A robot's squeegee has to tilt 2 degrees to either side so that its blades follow the floor. It does so about a fore-and-aft axis, and we need the journal for that joint.

Start from the front face of an acetal block, on the axis, measuring rearward. The block is 32 mm thick with a 12.0 mm bore. The squeegee's steel carrier stands behind it and is held by an M6 screw that comes through from the front. The screw must be fully tight, yet the carrier must still tilt freely, with hardly any end play.

If the squeegee snags, 457 N pulls at the floor, 78 mm below the axis. The carrier then props itself on the block 41 mm above the axis, so the joint is pulled rearward with 457 x 119 / 41 = 1,330 N. The place is wet, and nobody will grease it. 3,000 a year.

A tight screw and a free joint call for a spacer that takes the clamping itself. I turn a flanged sleeve from 303 stainless, which runs dry in acetal and doesn't rust.

The sleeve's body is 32.3 mm long, so with the screw tight against the carrier the 32 mm block keeps 0.3 mm of end play. It is 11.9 mm across, 0.1 mm less than the bore, and its own 6.3 mm bore passes the M6 screw.

The flange holds the block when the squeegee pulls back. At 18 mm across it bears on a ring of about 141 mm², so a snag presses the acetal with 1,330 / 141 = 9.4 MPa. The screw's head alone is smaller than the bore and would pull through. The flange is 2 mm thick. Its overhang then bends at about 80 MPa, which the steel bears.

A small chamfer leads the plain end into the block.

CAD program (CadQuery, mm):

```python
"""Roll sleeve. z = 0 is its plain end, against the carrier; z runs forward, and the block's front face lies at z = 32.3, under the flange."""

import cadquery as cq

KNUCKLE_X = (48, 80)
FLANGE_X = KNUCKLE_X[1] + 0.3
ROLL_SLEEVE = (6.3, 11.9, FLANGE_X - KNUCKLE_X[0], 18, 2)


def top_hat(bore, d, length, flange, thick):
    """A sleeve that stands on z = 0, with a flange above."""
    profile = [
        (bore / 2, 0),
        (d / 2 - 0.3, 0),
        (d / 2, 0.3),
        (d / 2, length),
        (flange / 2, length),
        (flange / 2, length + thick - 0.3),
        (flange / 2 - 0.3, length + thick),
        (bore / 2, length + thick),
    ]
    return cq.Workplane("XZ").polyline(profile).close().revolve(360, (0, 0, 0), (0, 1, 0))


result = top_hat(*ROLL_SLEEVE)
```
